Each end of a vacuum ball valve's body needs a cover that seals it, backs the seat and carries the line's tube. The datum is the face against the body, centred on the pipe.

- The body's end has four lobes of 12 mm radius on a 57 mm square, sides and underside recessed to 70 mm across, and a flat top 43.5 mm above centre. The cover follows it.
- Four 11.1 mm bolts pass through at the lobe centres and close the joint metal to metal.
- An O-ring in a 63 mm counterbore of the body seals on the datum face. Inside it, a soft seat, 31.75 mm bore and 55.7 mm outside, presses with 1.5 kN, and up to about 4 kN in the cold.
- The tube is 38.1 mm outside and 34.8 mm inside. Its joint must be leak-tight and leave no crevice open to vacuum.
- Corrosive, dusty gas; bakes at 150 °C.
- 800 a year, without dedicated tooling.

The seat and O-ring both bear on the datum face, so it is one flat turned surface with no step. It is cut last, after the tube is welded in, because welding can pull it out of flat.

The cap is 316L, which welds well and resists the gas. It starts as a slice of bar; the outline and 11.5 mm bolt holes are milled, the port and socket turned.

The plate is 10.8 mm thick. A socket, 38.2 mm wide and 4 mm deep, centres the tube with 0.1 mm of play and leaves 6.8 mm of plate in front. The weld runs inside the port, where the tube's end meets the socket floor, so the gap round the tube is shut off from the vacuum.

The port is 31.75 mm at the face, equal to the seat's bore, so the seat is backed over its full width. It then widens over 4 mm to the tube's 34.8 mm, which leaves no ledge for dust.

The part in FreeCAD (millimetres):

```python
"""End cap. The face at x = 0 seals on the body O-ring and backs the seat."""

import FreeCAD as App
import Part
from FreeCAD import Vector
from math import acos, cos, radians, sin

BOLT_PITCH = 57
LOBE_R = 12
WAIST = 70  # across the recessed sides; the underside is recessed alike
BLEND_R = 10.5
TOP = 43.5
EDGE = 0.3  # broken edges
BOLT_HOLE = 11.5
BOLT_AT = BOLT_PITCH / 2
CORNERS = [(1, 1), (1, -1), (-1, -1), (-1, 1)]
BOLT_HOLES = [(i * BOLT_AT, j * BOLT_AT) for i, j in CORNERS]
CAP_T = 10.8
PORT_D = 31.75
TUBE_D, TUBE_BORE = 38.1, 34.8
SOCKET_DEPTH = 4
SOCKET_PLAY = 0.1
PORT_TAPER = 4


def outline(x, top=TOP):
    """Four bolt lobes on a square waist, under a flat top that falls at 45 degrees onto the upper lobes."""
    touch = BOLT_AT + LOBE_R * cos(radians(45))
    flat = 2 * touch - top
    side = WAIST / 2

    # each blend is tangent to the waist and to a lobe
    angle = acos((side + BLEND_R - BOLT_AT) / (LOBE_R + BLEND_R))
    end = BOLT_AT - (LOBE_R + BLEND_R) * sin(angle)
    mid_out = side + BLEND_R * (1 - cos(angle / 2))
    mid_along = end + BLEND_R * sin(angle / 2)
    lobe_out = BOLT_AT + LOBE_R * cos(angle)
    lobe_along = BOLT_AT - LOBE_R * sin(angle)

    def line(*points):
        return Part.LineSegment(*[Vector(x, y, z) for y, z in points]).toShape()

    def arc(*points):
        return Part.Arc(*[Vector(x, y, z) for y, z in points]).toShape()

    def flank(s):
        """One side, from the underside up to the flat top."""
        return [
            arc((s * end, -side), (s * mid_along, -mid_out), (s * lobe_along, -lobe_out)),
            arc((s * lobe_along, -lobe_out), (s * touch, -touch), (s * lobe_out, -lobe_along)),
            arc((s * lobe_out, -lobe_along), (s * mid_out, -mid_along), (s * side, -end)),
            line((s * side, -end), (s * side, end)),
            arc((s * side, end), (s * mid_out, mid_along), (s * lobe_out, lobe_along)),
            arc((s * lobe_out, lobe_along), (s * (BOLT_AT + LOBE_R), BOLT_AT), (s * touch, touch)),
            line((s * touch, touch), (s * flat, top)),
        ]

    underside = line((-end, -side), (end, -side))
    flat_top = line((flat, top), (-flat, top))
    return Part.Face(Part.Wire([underside] + flank(1) + [flat_top] + flank(-1)[::-1]))


def lobed_block(start, length):
    block = outline(start).extrude(Vector(length, 0, 0))
    for y, z in BOLT_HOLES:
        block = block.cut(Part.makeCylinder(BOLT_HOLE / 2, length, Vector(start, y, z), Vector(1, 0, 0)))
    # all edges that lie in the two end faces
    rims = [e for e in block.Edges if abs(e.Vertexes[0].X - e.Vertexes[-1].X) < 1e-6]
    return block.makeChamfer(EDGE, rims)


floor, socket_r = CAP_T - SOCKET_DEPTH, (TUBE_D + SOCKET_PLAY) / 2
profile = [(0, 0), (CAP_T, 0), (CAP_T, socket_r), (floor, socket_r), (floor, TUBE_BORE / 2),
           (floor - PORT_TAPER, PORT_D / 2), (0, PORT_D / 2), (0, 0)]
port = Part.Face(Part.makePolygon([Vector(x, r, 0) for x, r in profile]))
port = port.revolve(Vector(0, 0, 0), Vector(1, 0, 0), 360)
cap = lobed_block(0, CAP_T).cut(port)

result = cap
Part.show(result)
```
